Between the two lower decks of a quadcopter we need a strut that stops a left and a right arm from swinging towards each other in a crash. There are two per frame, 1,000 a year.

Measure from the frame's centre, X forward and Y left. The front strut is centred on X 17.4. The arms' flat ends, from X 17.2 to 19.6, bear on it at Y +9 and −9, with an estimated 220 N in a side blow. The decks are both 2.5 mm thick, and the arms between them nominally 5.5 mm. The strut must never keep the decks from clamping the arms.

It also locates the decks on each other. During assembly the upper deck lies upside down, and the strut has to stand in it unaided. The lower deck then drops over it and must come off again for repairs. Both decks can be slotted to suit, within Y ±9.

A flat piece on edge does this. It is 18 mm long, so its ends meet both arms, and 5.4 mm high between the decks, 0.1 mm under the arms, so that the clamp closes on them first.

Two tabs, each 3.5 mm long, stand at the outer ends and go into the upper deck. Set that far apart, they keep the strut from rocking while it stands alone. A single 5 mm tab in the middle locates the lower deck, which lifts off easily. All tabs end flush with the outer faces of the decks.

Sheet 2 mm thick is enough: it meets the arms' ends over 1.2 mm, so 220 / (1.2 × 5.5) = 33 MPa in compression. The piece is routed from carbon-epoxy, or from phenolic laminate for trial fits. The cutter leaves a 0.6 mm radius at the roots of the tabs, which the slots must clear.

CAD program (build123d, mm):

```python
"""Web. Stands across the frame between the flat ends of two arms: two tabs are pushed into the upper deck, and one locates the lower deck.
Drawn flat: X points to the frame's left, Y up from the upper face of the lower deck, and Z forward."""

from build123d import *

PLATE_T = 2.5
ARM_T = 5.5
WEB_T = 2
TAB_R = 0.6  # at the roots of a tab; its slot has a lead-in chamfer of this size, which clears it
WEB_L = 18  # a strut between the flat ends of a left and a right arm
WEB_H = ARM_T - 0.1  # as the thinnest arm, so that it can't hold the clamp open
WEB_LOWER_TAB, WEB_UPPER_TAB = 5, 3.5


def other_end(corners):
    return [(-x, y, r) for x, y, r in reversed(corners)]


def outline(corners):
    with BuildSketch() as shape:
        with BuildLine():
            FilletPolyline([(x, y) for x, y, _ in corners], radius=[r for _, _, r in corners], close=True)
        make_face()
    return shape.sketch


WEB_TAB_IN, WEB_TOP = WEB_L / 2 - WEB_UPPER_TAB, ARM_T + PLATE_T
WEB_HALF = [(WEB_LOWER_TAB / 2, -PLATE_T, 0), (WEB_LOWER_TAB / 2, 0, TAB_R), (WEB_L / 2, 0, 0), (WEB_L / 2, WEB_TOP, 0), (WEB_TAB_IN, WEB_TOP, 0), (WEB_TAB_IN, WEB_H, TAB_R)]
WEB_OUTLINE = WEB_HALF + other_end(WEB_HALF)

with BuildPart() as web:
    extrude(outline(WEB_OUTLINE), amount=WEB_T, dir=(0, 0, 1))

result = web.part
```
